Inside a serving robot's plastic arms, a hidden structure carries two trays from the shoulders. Datum: middle of the shoulders; x sideways, y rearward, z up.

- It hangs on a steel shoulder plate whose front face is at y = 10, with wings 90 mm wide and 26 mm high.
- The arms hang at x = ±178. The forearms run forward at z = −251, in shells that are 62 × 56 mm outside at the elbow, end at y = −363 and also hold the leads.
- The tray carrier is fixed on top of the forearms by M5 screws at y = −168 and −308.
- The back shell is held by an M5 post behind each arm at z = −185.
- Load on one arm: 69 N at y = −288, plus 100 N at y = −474 when a guest presses on a tray's corner.
- Quantity: 300 a year.

The structure has to run down each arm and forward inside a narrow shell. One continuous square tube, bent four times, does it without a weld at its corners, where the moment is high. Its flat faces suit the shoulder plate and the rivet nuts.

I choose 20 × 20 × 2 mm S235, bent on a mandrel to a 50 mm centreline radius. The worst moment is 69 × 0.288 + 100 × 0.474 = 67 N m, and it runs undiminished up the arm. The weakest section is at the 7 mm hole for the elbow's post, with about 550 mm³ left: 122 N/mm², half of yield. The shoulder bar takes the same moment as torsion, at about 52 N/mm² in shear.

The forearms end 325 mm forward, just past the last screw. Rivet nuts take the screws, since 2 mm is too thin for an M5 thread, and their holes go through one wall only. The frame is powder-coated once it is welded to the shoulder plate.

CAD program (CadQuery, mm):

```python
"""Arm frame. One tube from hand to hand, about the middle of the shoulders."""

import cadquery as cq

LEFT, RIGHT = SIDES = (1, -1)
REARWARD = (0, 1, 0)
ARM_X = 178
FOREARM_Z = 884
ELBOW_Z = 950
TRAY_PLACES = ((-274, 940), (-302, 740))  # y of the middle and height of the rim
SHELF_BOLTS = (106, -34)
TUBE_WALL = 2
ARM_TUBE, ARM_BEND, SHOULDER_Z, ARM_REACH = 20, 50, 1135, 325
RIVNUT_D = 7


def carrier_bolts(level):
    """Where a shelf is screwed down, along y."""
    return [TRAY_PLACES[level][0] + y for y in SHELF_BOLTS]


def rounded_square(size, radius):
    return cq.Sketch().rect(size, size).vertices().fillet(radius).reset()


def square_tube(size):
    bore = rounded_square(size - 2 * TUBE_WALL, 0.5 * TUBE_WALL)
    return rounded_square(size, 1.5 * TUBE_WALL).face(bore, mode="s")


drop = FOREARM_Z - SHOULDER_Z
path = cq.Wire.makePolygon(
    [
        cq.Vector(*p)
        for p in (
            (ARM_X, -ARM_REACH, drop),
            (ARM_X, 0, drop),
            (ARM_X, 0, 0),
            (-ARM_X, 0, 0),
            (-ARM_X, 0, drop),
            (-ARM_X, -ARM_REACH, drop),
        )
    ]
).fillet(ARM_BEND)

part = (
    cq.Workplane(cq.Plane((ARM_X, -ARM_REACH, drop), (1, 0, 0), REARWARD))
    .placeSketch(square_tube(ARM_TUBE))
    .sweep(path)
)
part = (
    part.copyWorkplane(cq.Workplane("XY", origin=(0, 0, drop + ARM_TUBE / 2)))
    .pushPoints([(s * ARM_X, y) for s in SIDES for y in carrier_bolts(0)])
    .hole(RIVNUT_D, ARM_TUBE / 2)
)
part = (
    part.copyWorkplane(cq.Workplane("ZX", origin=(0, ARM_TUBE / 2, 0)))
    .pushPoints([(ELBOW_Z - SHOULDER_Z, s * ARM_X) for s in SIDES])
    .hole(RIVNUT_D, ARM_TUBE / 2)
)

result = part
```
